On each side of a walking toy, a crank has to keep its distance from the frame. This part does that.

It sits on a 6.35 mm plastic drive rod between the frame connector, which stands still, and the crank, which turns at 60 rpm. Their faces are 4.9 mm apart. The connector's solid hub ring runs from 3.3 to 4.7 mm from the rod's axis, with open pockets beyond. The crank's pin sweeps round outside, and its near side is 8.1 mm from the axis. Side thrust is only a few newtons. A child slides the part over the rod's end by hand, either way round. It must run dry and must not jam the drive. 100,000 a year.

A plain ring does this, and having no front or back it can't be fitted wrongly. Acetal runs dry at this speed and load.

It is 4.6 mm long, which leaves 0.15 mm at each face. Its outside is 9.4 mm, the same as the hub ring, so the face bears on solid plastic and doesn't reach over the pockets. It also stays 3.4 mm inside the path of the crank's pin. The 6.6 mm bore has 0.25 mm of play on the rod and leaves a 1.4 mm wall.

The mould parts through the ring's middle, and a core pin enters from each half. Bore and outside therefore both taper by 0.6° from the middle, and the bore is tightest there. A 0.2 mm lead-in at each mouth helps the child find the rod.

CAD program (CadQuery, mm):

```python
"""Spacer."""

import math
import cadquery as cq

SPACER_D, SPACER_L = 9.4, 4.6
DRAFT = 0.6


def tan(degrees):
    return math.tan(math.radians(degrees))


outer = SPACER_D
bore = 6.6         # hub hole
length = SPACER_L

lean, edge = length / 2 * tan(DRAFT), 0.2
half = [(outer / 2 - lean, length / 2), (bore / 2 + lean + edge, length / 2), (bore / 2 + lean, length / 2 - edge)]

result = (
    cq.Workplane("XZ")
    .polyline([(outer / 2, 0), *half, (bore / 2, 0), *[(r, -z) for r, z in half[::-1]]])
    .close()
    .revolve(360, (0, 0), (0, 1))
)
```
